A guard door has a frame round two clear panes, one above the other. Design the upright on its opening side. There are six doors a cell, so 600 a year.

Count heights from the door's middle. The top and bottom rails are 30 wide and 20 thick, with centrelines at ±482 and ends cut at 45°. A middle rail of the same section butts square against the upright at 0. All three have a 3.2 mm screw port along their centre, for 4.2 mm tapping screws. The panes are 5 mm thick and need a groove 6 mm deep.

A bow handle goes on the outer face, with M5 threads at ±60. Two magnets hold the door with 20 N each, and people pull it open many times a day. The neighbouring leaf closes 4 mm away, so no screw head may stand out from the edge.

The corners only close neatly if the upright has the rails' own section, so it is sawn from the same 30 × 20 door profile in 6063-T6. It is 964 mm long on its centreline, with 45° mitres, so the outer edge measures 994 mm.

The profile has a 5.5 × 6 mm groove in both edges. The inner one holds the panes. The outer one hides the joint screws: at −482, 0 and +482 an 8.5 mm counterbore clears the groove for the head, which bears on its floor, 6 mm below the edge. A 4.5 mm hole then leads the screw into the rail's port.

The handle's two 5.5 mm holes go through the thickness at ±60. They lie in the 7 mm web between the profile's hollows, so the screws clamp on metal through the full 20 mm and cannot crush a thin wall when the door is tugged against the 40 N of its magnets.

CAD program (OpenSCAD, mm):

```openscad
// Handle stile.

$fn = 96;
eps = 0.01;

CLEAR_5 = 5.5;

DECK = 650;
PROFILE = 30;
GUARD_TOP = 1710;
PANE = 5;
PANE_PLAY = 0.5;
SASH = 30;
SASH_THICK = 20;
SASH_GROOVE = 6;
SASH_HEIGHT = GUARD_TOP - DECK - 2 * PROFILE - 6;
HANDLE_HOLES = 120;

SASH_PORT = 3.2;
SASH_PITCH = SASH_HEIGHT - SASH;
SASH_JOINTS = [-SASH_PITCH / 2, 0, SASH_PITCH / 2];
SASH_SEAT = SASH_GROOVE - SASH / 2;

// The door profile, 30 x 20, with a glazing groove in both edges, four hollows and a port.
module sash_profile() {
    w = SASH / 2;
    t = SASH_THICK / 2;
    g = (PANE + PANE_PLAY) / 2;
    half = [
        [w - 1, -t], [w, 1 - t], [w, -g], [w - SASH_GROOVE, -g],
        [w - SASH_GROOVE, g], [w, g], [w, t - 1], [w - 1, t]
    ];
    difference() {
        polygon(concat(half, [for (p = half) -p]));
        circle(d = SASH_PORT);
        for (i = [0, 1], j = [0, 1])
            mirror([i, 0]) mirror([0, j])
                translate([3.5, 4.2])
                    square([w - 1.5 - 3.5, t - 1.5 - 4.2]);
    }
}

// A side of a door frame, whose inner edge is at +x.
module mitred(length) {
    reach = SASH / 2 + 1;
    intersection() {
        linear_extrude(height = length + 2 * PROFILE, center = true)
            sash_profile();
        rotate([90, 0, 0])
            linear_extrude(height = SASH_THICK + 2, center = true)
                polygon([
                    [-reach, -length / 2 - reach],
                    [reach, -length / 2 + reach],
                    [reach, length / 2 - reach],
                    [-reach, length / 2 + reach]
                ]);
    }
}

difference() {
    mitred(SASH_PITCH);

    // Joint screws: a bore for the head down to the groove's floor, and a hole through
    for (z = SASH_JOINTS)
        translate([-SASH / 2 - eps, 0, z])
            rotate([0, 90, 0]) {
                cylinder(d = 8.5, h = SASH_SEAT + SASH / 2 + eps);
                cylinder(d = 4.5, h = SASH + 2 * eps);
            }

    // Handle holes
    for (z = [-HANDLE_HOLES / 2, HANDLE_HOLES / 2])
        translate([0, 0, z])
            rotate([90, 0, 0])
                cylinder(d = CLEAR_5, h = SASH_THICK + 2 * eps, center = true);
}
```
